- Top deck of a crate stacker's tower: it joins the head's frame below to a lift drive and hood above. Datum: its centre; x along the lane, y across.
- Posts below reach x ±330, y ±405. Tubes under the deck lie at y ±240 and y 150, along x; their ends are welded to two tubes across the lane, at x ±310, which reach to y ±324, 1 mm short of the posts; only the deck joins them to the posts.
- Bearing pedestals stand at y ±240. The gearmotor's torque lug stands over the tube at y 150 and takes up to 3.6 kN.
- Cranks and links pass through at y ±307 to ±380, sweeping x ±212.
- A hood 690 x 836 mm stands on top; M6 screws from below at x ±150, y ±395, with play to suit.
- A cable grommet needs a 29 mm hole at x -274, y -350.
- Hosed below, only damp above. One per tower, 30 a year.

The heavy loads all stand directly over tubes, so the deck mostly passes them on and ties the head together. Only at the four posts does it carry the load itself, over the 1 mm gap from the tubes across the lane. Even 3.6 kN at one post gives just 18 MPa of shear in the 40 x 5 mm of plate there, and about 65 MPa of bending with a lever of 3 mm, against 210 MPa at yield; for this the tubes are welded to the deck right up to their ends. A flat 5 mm plate in 304 is enough, welded to the tubes, with no folds.

At 700 x 846 mm it covers the posts and shows 5 mm round the hood, which gives the hood a full seat.

The two openings are 470 x 82 mm at y ±343. Along x they leave 23 mm beyond the moving links; across, they run from 302 to 384 mm, at least 4 mm clear of the sweep on both sides. Their corners have a 10 mm radius. A strip 39 mm wide remains outside each opening.

The hood's holes are slots, 7 x 10 mm with their length across the lane, which takes up errors in where the hood's flanges are folded and welded. The laser cuts the outline and every opening in one setting. The finished plate weighs about 20 kg.

The model, in build123d:

```python
"""Head deck."""

from build123d import *

TUBE = 40  # width of beams, cross tubes, legs and posts
HALF = 330  # half the tower's length
LINK_Y = 355
CRANK_R = 200
DECK_L, DECK_W, DECK_T = 700, 846, 5
CONDUIT_D, CONDUIT_Y = 32, -350
CONDUIT_X = -(HALF - TUBE - CONDUIT_D / 2)
HOOD_SCREW_X, HOOD_SCREW_Y = 150, 395
SIDES = (-1, 1)  # near, far


def circles(d, points, mode=Mode.SUBTRACT):
    """Round holes in the sketch being built."""
    with Locations(*points):
        Circle(d / 2, mode=mode)


with BuildPart() as deck:
    with BuildSketch():
        RectangleRounded(DECK_L, DECK_W, 3)
        with Locations(*[(0, s * (LINK_Y - 12)) for s in SIDES]):
            RectangleRounded(2 * CRANK_R + 70, 82, 10, mode=Mode.SUBTRACT)  # cranks and links swing through
        with GridLocations(2 * HOOD_SCREW_X, 2 * HOOD_SCREW_Y, 2, 2):
            SlotOverall(10, 7, rotation=90, mode=Mode.SUBTRACT)
        circles(CONDUIT_D - 3, [(CONDUIT_X, CONDUIT_Y)])
    extrude(amount=DECK_T)

result = deck.part
```
